At the rear of a robot's hollow forearm, this part extends the cast iron tube and carries its drive wheel, with a 58 mm cable liner running through it. Along the axis, from the elbow's centre plane: the tube offers a 100 mm bore from 200 to 320 mm, in a wall at least 20 mm thick; a taper roller bearing of 110 mm bore sits from −165 to −140, with a 2 mm shim between it and the wheel that sets the preload; the wheel, 100 mm bore, from −226 to −167, set by a 28 × 16 mm key, 50 mm long; an M95 × 2 lock nut, 17 mm wide, behind it; and an 80 mm lip seal from −260 to −250. The wheel brings 2.9 kN·m at peak and a tooth force of 26 kN at −223. 600 are made yearly.

Everything is fitted from the rear, so the diameters step up toward the front: 80, 95, 100 and 110 mm. I turn it from 42CrMo4 tube with a 60 mm bore, which clears the liner by 1 mm all round.

The front end is 100.1 mm and is shrunk 118 mm deep into the tube, with the 110 mm shoulder against the tube's face. The 0.1 mm of interference gives about 35 MPa, which holds some 7.6 kN·m at a friction of 0.12, so no key is needed there. The wheel's seat is 100.09 mm and also grips by shrinking; its keyway only sets the angle.

The tooth force acts 71 mm behind the bearing's middle: 1.8 kN·m, or 21 MPa in the 100 / 60 mm section. The wheel is clamped by the nut against the step at −167. A 20° lead-in, 6 mm long, guides the seal's lip onto the ground 80 mm track.

CAD program (FreeCAD, mm):

```python
"""Roll shaft."""

import math
import FreeCAD as App
import Part
from FreeCAD import Vector

TIGHT = 0.02  # interference of a bearing ring that is pressed
REAR_BEARING = -165
SHIM = 2
CHAMFER = 1
LEAD = 6  # length of a 20 degree lead-in for a lip seal, at the start
KEY = [(0, -207, 14), (0, -185, 14)]

start, end = -263, 318
shoulder = REAR_BEARING - SHIM
slope = math.tan(math.radians(20))
bore = 60 / 2
seat = (110 + TIGHT) / 2

# half section (r, z)
points = [
    (80 / 2 - LEAD * slope, start),
    (80 / 2, start + LEAD),
    (80 / 2, -243),
    (95 / 2 - CHAMFER, -243),
    (95 / 2, -243 + CHAMFER),
    (95 / 2, -229),
    (92 / 2, -229),
    (92 / 2, -225),
    (100.09 / 2 - CHAMFER, -225),
    (100.09 / 2, -225 + CHAMFER),
    (100.09 / 2, shoulder),
    (seat - CHAMFER, shoulder),
    (seat, shoulder + CHAMFER),
    (seat, 200 - CHAMFER),
    (seat - CHAMFER, 200),
    (100.1 / 2, 200),
    (100.1 / 2, end - CHAMFER),
    (100.1 / 2 - CHAMFER, end),
    (bore + CHAMFER, end),
    (bore, end - CHAMFER),
    (bore, start + CHAMFER),
    (bore + CHAMFER, start),
]
section = Part.Face(Part.makePolygon([Vector(r, 0, z) for r, z in points + points[:1]]))
shaft = section.revolve(Vector(0, 0, 0), Vector(0, 0, 1), 360)

# keyway
level, top = 40, 50.5
(y, z0, r), (y, z1, r) = KEY
r -= 0.025  # 28 P9
outline = Part.Wire([
    Part.LineSegment(Vector(level, y + r, z0), Vector(level, y + r, z1)).toShape(),
    Part.Arc(Vector(level, y + r, z1), Vector(level, y, z1 + r), Vector(level, y - r, z1)).toShape(),
    Part.LineSegment(Vector(level, y - r, z1), Vector(level, y - r, z0)).toShape(),
    Part.Arc(Vector(level, y - r, z0), Vector(level, y, z0 - r), Vector(level, y + r, z0)).toShape(),
])
keyway = Part.Face(outline).extrude(Vector(top + 0.5 - level, 0, 0))

result = shaft.cut(keyway)
Part.show(result)
```
